A tilting camera housing needs its rear half: it clamps two pivots, keeps the camera in place and swings in a tight recess. Datum: middle of the tilt axis; x along it, y rearward, z up, mm, with the camera level.
- Front half: meets at y = 0, 17.2 × 11.2 outside, 8.9 high inside, narrowing to 8.72 at y = −0.8, with screw pilots at x = ±4.8. Screws: 1.4 × 5, head 2.7 across, at least 2.5 of thread in the front half.
- Camera: rear face at y = −0.07. Its ribbon, 4.5 wide, leaves rearward about 2.5 above the axis.
- Pivots: pins 2.1 across from x = ±6.7, with rubber rings 2 inside and 1 thick at x = ±8.1, to be squeezed by 0.2. Fixed cheeks at x = ±8.75.
- Recess: wall at y = 6.8, ceiling at z = 6.9. A fixed bridge fills y = 5.2 to 6.8, z = −5.35 to −2.6; the housing must stop on it when level, and turn 90° nose-down from there.
- Toy, outdoors; 200,000 a year.

Because it turns inside a recess, the rear is a barrel of 5.6 mm radius about the tilt axis. It keeps its clearance at every angle, 0.2 mm at the bridge's nearest edge. Two small blocks project to y = 6.1 and rest on the bridge when the camera is level. Their furthest corner is 6.6 mm from the axis, so it still passes wall and ceiling.

The screw heads sit in 3 mm counterbores on 2.2 mm of plastic. That leaves 2.8 mm of screw for the front half and keeps the heads inside the barrel.

A 1.8 mm peg ends 0.05 mm behind the camera, so it cannot leave its seat but is not squeezed. A slot above the peg lets the ribbon out. Two lips enter the front half and line the halves up, so the pin seats and ring pockets close round. Their outer faces slope in from z = ±4.36 at the joint to ±4.27 at the tips, because the front half narrows too; that gives 0.09 mm of play at both. With tips at ±4.34 only 0.02 would be left there, and they could jam.

It is ABS, 1.05 mm thick, moulded along y without slides. From y = 0 rearward each lip is solid out to the barrel's wall at z = ±4.55. Otherwise a wedge-shaped slit would stay open between them, 0.19 mm wide at y = 0 and 1.2 deep, and the mould's steel would be too thin there to last. Lip and wall together are 2.2 mm thick at the joint; if the outside sinks a little there, it only gains clearance.

The part in FreeCAD (millimetres):

```python
"""Camera back. Hidden in the recess."""

from math import radians, sqrt, tan

import FreeCAD as App
import Part
from FreeCAD import Vector

WALL, DRAFT = 1.05, 1
CLEAR_D = 1.6
HEAD_BORE = 3
BARREL_R = 5.6
BARREL_X = 8.6
SNOUT = [(0, 17.2, 11.2, 0.9), (2, 17.1, 10.6, 1.4), (4, 17, 9.4, 1.9), (6.2, 16.9, 7.6, 2.2)]  # distance from the axis, width, height, corner
TRUNNION_D = 2.1
HOUSING_SCREW_X = 4.8
HOUSING_SEAT = 2.2
RING, RING_X, RING_SQUEEZE = (2, 1), 8.1, 0.2  # O-ring 2 x 1 on each trunnion gives the friction
SADDLE = (6.5, 7.9, 2.85)  # x, x and half height of the block that seats trunnion and ring
BRIDGE_Z = -2.6
SENSOR_L = 5.5


def tapered(a, b):
    """A block between two level rectangles (x0, x1, half width in y, z)."""
    wires = []
    for x0, x1, half, z in (a, b):
        corners = [Vector(x0, -half, z), Vector(x1, -half, z), Vector(x1, half, z), Vector(x0, half, z)]
        wires.append(Part.makePolygon(corners + corners[:1]))
    return Part.makeLoft(wires, True, True)


def taper_pin(d, z0, z1, angle=0.6):
    """A post, or the core pin of a hole: d across at z0 and thinner toward z1."""
    length = abs(z1 - z0)
    return Part.makeCone(d / 2, d / 2 - length * tan(radians(angle)), length, Vector(0, 0, z0), Vector(0, 0, z1 - z0))


def along_y(shape, x=0, z=0):
    """A shape that was built along z, laid along y."""
    placement = App.Placement(Vector(x, 0, z), App.Rotation(Vector(1, 0, 0), -90))
    return shape.transformed(placement.toMatrix())


def trunnion_seats():
    bore, pocket, step = TRUNNION_D / 2 + 0.1, TRUNNION_D / 2 + RING[1] - RING_SQUEEZE, RING_X - RING[1] / 2 - 0.1
    return [Part.makeCylinder(r, 3, Vector(side * x, 0, 0), Vector(side, 0, 0)) for side in (-1, 1) for r, x in ((bore, SADDLE[0]), (pocket, step))]


def saddles(depth):
    """They rise from depth to the split, along y."""
    x0, x1, half = SADDLE
    return [
        along_y(tapered((a, b, half, 0), (a - 0.07, b + 0.07, half + 0.07, depth)))
        for a, b in ((x0, x1), (-x1, -x0))
    ]


LENS_SEAT = -SNOUT[-1][0] + 0.6 * WALL


def rounded_rectangle(width, height, corner, y):
    """A wire in the upright plane at y."""
    x, z = width / 2, height / 2
    ix, iz = x - corner, z - corner
    mx, mz = ix + corner * sqrt(0.5), iz + corner * sqrt(0.5)

    def line(a, b):
        return Part.LineSegment(Vector(a[0], y, a[1]), Vector(b[0], y, b[1])).toShape()

    def arc(a, b, c):
        return Part.Arc(Vector(a[0], y, a[1]), Vector(b[0], y, b[1]), Vector(c[0], y, c[1])).toShape()

    return Part.Wire([
        line((-ix, z), (ix, z)),
        arc((ix, z), (mx, mz), (x, iz)),
        line((x, iz), (x, -iz)),
        arc((x, -iz), (mx, -mz), (ix, -z)),
        line((ix, -z), (-ix, -z)),
        arc((-ix, -z), (-mx, -mz), (-x, -iz)),
        line((-x, -iz), (-x, iz)),
        arc((-x, iz), (-mx, mz), (-ix, z)),
    ])


def barrel(wall=0):
    length = BARREL_X + 1  # the drafted block trims the ends
    body = Part.makeCylinder(BARREL_R - wall, 2 * length, Vector(-length, 0, 0), Vector(1, 0, 0))
    width, height, corner = 2 * (BARREL_X - wall), 2 * BARREL_R + 0.3 - wall, SNOUT[0][3]
    depth = BARREL_R + 1
    inset = depth * tan(radians(DRAFT))
    block = Part.makeLoft([
        rounded_rectangle(width, height, corner, 0),
        rounded_rectangle(width - 2 * inset, height - 2 * inset, corner - inset, depth),
    ], True, True)
    return body.common(block).removeSplitter()


def camera_back_holes():
    shank = Part.makeCylinder(CLEAR_D / 2, HOUSING_SEAT)
    head = Part.makeCone(HEAD_BORE / 2, HEAD_BORE / 2 + 0.08, 7 - HOUSING_SEAT, Vector(0, 0, HOUSING_SEAT))
    screw = shank.fuse(head)
    flex = tapered((-2.4, 2.4, 0.5, 2.9), (-2.6, 2.6, 0.65, 7))
    return [along_y(screw, -HOUSING_SCREW_X), along_y(screw, HOUSING_SCREW_X), along_y(flex, 0, 2.5)]


parts = [along_y(taper_pin(4.9, 6, 0), side * HOUSING_SCREW_X) for side in (-1, 1)]
parts += saddles(6)
for side in (-1, 1):
    parts.append(along_y(tapered((-3.5, 3.5, 0.39, -0.8), (-3.5, 3.5, 0.48, 0)), 0, side * (BARREL_R - 1.72)))  # lips that enter the front half, and narrow as it does
    parts.append(along_y(tapered((-3.5, 3.5, 0.7, 0), (-3.6, 3.6, 0.75, 3.5)), 0, side * (BARREL_R - 1.5)))  # their roots run into the wall, so that no slit is left
parts.append(along_y(taper_pin(1.8, BARREL_R, LENS_SEAT + SENSOR_L + 0.05), 0, -0.5))  # holds the camera on its seat
back = parts[0].multiFuse(parts[1:]).removeSplitter()

skin = barrel(WALL / 2).fuse(Part.makeBox(12, 2, 10, Vector(-6, -1, -5))).removeSplitter()
back = back.common(skin).removeSplitter()
back = back.fuse(barrel().cut(barrel(WALL))).removeSplitter()

bridges = [Part.makeBox(4.5, 1.7, 0.95, Vector(side * HOUSING_SCREW_X - 4.5 / 2, 4.4, BRIDGE_Z)) for side in (-1, 1)]  # meet the fixed bridge when looking level
back = back.multiFuse(bridges).removeSplitter()
back = back.cut(camera_back_holes() + trunnion_seats()).removeSplitter()

result = back
Part.show(result)
```
